A 3.3 kg robot vacuum drives backward up into its dock. This part leads it from the floor to the dock's base, and lifts off for packing.

Datum: x from the centreline, y back from the dock's face, floor at z 0.
- Running surface: a 4° plane through z 22 at y 0.
- The base begins at y −115 and is 402 mm wide there.
- Two tongues of the base, at x ±60, are 16 mm wide, reach forward to y −131 and fill z 1 to 3.4. Each carries an upright peg, 4.4 mm across, at y −125, up to z 9.5.
- Tyres run at x 106 to 126 on both sides, and may wander 8 mm.
- They are often wet and must not slip.
- Load: 40 N under one tyre.
- The front edge must be low enough for the robot's caster, and lie ahead of y −260 but not beyond y −300.

The 4° plane meets the floor only far ahead, so I end the ramp at y −275, where it is 2.8 mm high, and bevel a solid lip down to 1.4 mm.

It is an ABS shell of 2.4 mm, open below, on eleven ribs that stand on the floor. Two ribs, at x 116 and 138, lie in each track. The worst place is a tyre that has wandered inward, 8 mm off a rib in a 42 mm span: 40 × 34 × 8/42 = 259 N mm. On a 20 mm strip, taken as 1.6 mm thick all over, that is 30 MPa.

Grooves 0.8 mm deep, every 7.5 mm across each track, give wet tyres an edge. A ridge 2 mm high inside each track, its outer face at x 98, stops the wander; its front end narrows to 2.6 mm.

Notches in the rear wall clear the tongues, and two bosses with 4.6 mm holes drop over the pegs. Lifting frees the ramp.

CAD program (CadQuery, mm):

```python
"""Ramp."""

import math
import cadquery as cq

WALL = 2.4
DRAFT = 0.5
PLAY = 0.2
SLOPE, SILL_Z = 4, 22  # the running surface, and its height at the dock's face
JOINT_Y, JOINT_HALF, RAMP_Y, RAMP_HALF = -115, 201, -275, 190
TRACK_X, RIB_PITCH, RIB_W, RIB_DEEP = (99, 153), 7.5, 3.2, 0.8
RIDGE_X, RIDGE_H, RIDGE_NOSE = (92, 98), 2, 28
BASE_Z = 1  # underside of the base's tongues
RAMP_LIP = (1.4, 5.8)  # its bevel: high at the edge, long
RAMP_PEGS = [(-60, -125), (60, -125)]
PARK_Y = -55


def sin(degrees):
    return math.sin(math.radians(degrees))


def cos(degrees):
    return math.cos(math.radians(degrees))


def tan(degrees):
    return math.tan(math.radians(degrees))


def run_z(y):
    """Height of the running surface."""
    return SILL_Z + y * tan(SLOPE)


ROBOT = cq.Plane(origin=(0, PARK_Y, run_z(PARK_Y)), xDir=(1, 0, 0), normal=(0, -sin(SLOPE), cos(SLOPE)))
SIDES = (1, -1)  # the robot's left, and its right


def block(w, h, z0, z1, draft):
    """A block, w by h at z0, that narrows by its draft on the way to z1."""
    height = abs(z1 - z0)
    t = height * tan(draft)
    return (
        cq.Workplane()
        .wedge(w, height, h, t, t, w - t, h - t)
        .rotate((0, 0, 0), (1, 0, 0), 90 if z1 > z0 else -90)
        .translate((0, 0, (z0 + z1) / 2))
    )


def under_run(depth=0.0):
    """All that lies so far below the running surface."""
    drop = depth / cos(SLOPE)
    return (
        cq.Workplane("YZ")
        .polyline([(-300, -50), (0, -50), (0, run_z(0) - drop), (-300, run_z(-300) - drop)])
        .close()
        .extrude(250, both=True)
    )


def along(y):
    """The place of y, measured along the running surface."""
    return (y - PARK_Y) / cos(SLOPE)


def outline(inset):
    front, back = RAMP_HALF - inset, JOINT_HALF - inset
    y0, y1 = RAMP_Y + inset, JOINT_Y - 0.3 - inset
    return (
        cq.Sketch()
        .polygon([(front, y0), (back, y1), (-back, y1), (-front, y0), (front, y0)])
        .vertices("<Y")
        .fillet(10 - inset)
    )


ramp = cq.Workplane().placeSketch(outline(0)).extrude(20, taper=DRAFT).intersect(under_run())

# the hollow stops short of a solid, bevelled lip
high, long = RAMP_LIP
lip = block(400, 2 * (long + 1), 0, 5, -DRAFT).translate((0, RAMP_Y, 0))
hollow = cq.Workplane().placeSketch(outline(WALL)).extrude(20, taper=DRAFT).intersect(under_run(WALL)).cut(lip)
ramp = ramp.cut(hollow)

# ribs
rib = block(1.4, 139, 0, 20, -DRAFT).translate((0, -185.6, 0)).intersect(under_run(1))
for x in (-160, -138, -116, -74, -37, 0, 37, 74, 116, 138, 160):
    ramp = ramp.union(rib.translate((x, 0, 0)))

# the lip's bevel
bevel = (
    cq.Workplane("YZ")
    .polyline([
        (RAMP_Y - 1, high - 0.3),
        (RAMP_Y + long, run_z(RAMP_Y + long)),
        (RAMP_Y + long, 9),
        (RAMP_Y - 1, 9),
    ])
    .close()
    .extrude(200, both=True)
)
ramp = ramp.cut(bevel)

# notches for the base's tongues, and the sockets for their pegs
notch = block(17, 8, 0, BASE_Z + WALL + 0.2, DRAFT)
socket_z = BASE_Z + WALL
for x, y in RAMP_PEGS:
    ramp = ramp.cut(notch.translate((x, JOINT_Y - 1, 0)))
    socket = cq.Solid.makeCone(
        8.4 / 2, 8.4 / 2 + (20 - socket_z) * tan(DRAFT), 20 - socket_z, cq.Vector(x, y, socket_z)
    )
    ramp = ramp.union(cq.Workplane(obj=socket).intersect(under_run(1)))
ramp = ramp.cut(
    cq.Workplane(origin=(0, 0, socket_z)).pushPoints(RAMP_PEGS).circle((4.4 + PLAY) / 2).extrude(10.4 - socket_z)
)

# the grooves of the two wheel tracks, and the guide ridge inside each, from y0 to y1
y0, y1 = RAMP_Y + 2, JOINT_Y - 0.3
first = math.ceil((y0 + RIB_W) / RIB_PITCH)
ys = [k * RIB_PITCH for k in range(first, int((y1 - RIB_W) // RIB_PITCH) + 1)]
groove = block(TRACK_X[1] - TRACK_X[0], RIB_W + 1, 0.3, -RIB_DEEP, 35).val()
grooves = (
    cq.Workplane(ROBOT)
    .pushPoints([(s * sum(TRACK_X) / 2, along(y)) for s in SIDES for y in ys])
    .eachpoint(lambda loc: groove.moved(loc), True)
)
ramp = ramp.cut(grooves)

start, end = along(y0) + 4, along(y1) - 0.3
x0, x1 = RIDGE_X
ridge = (
    cq.Workplane(ROBOT)
    .workplane(offset=-0.3)
    .polyline([(x1, start), (x1, end), (x0, end), (x0, start + RIDGE_NOSE), (x1 - 2.6, start)])
    .close()
    .extrude(RIDGE_H + 0.3, taper=15)
)
ramp = ramp.union(ridge).union(ridge.mirror("YZ"))

result = ramp
```
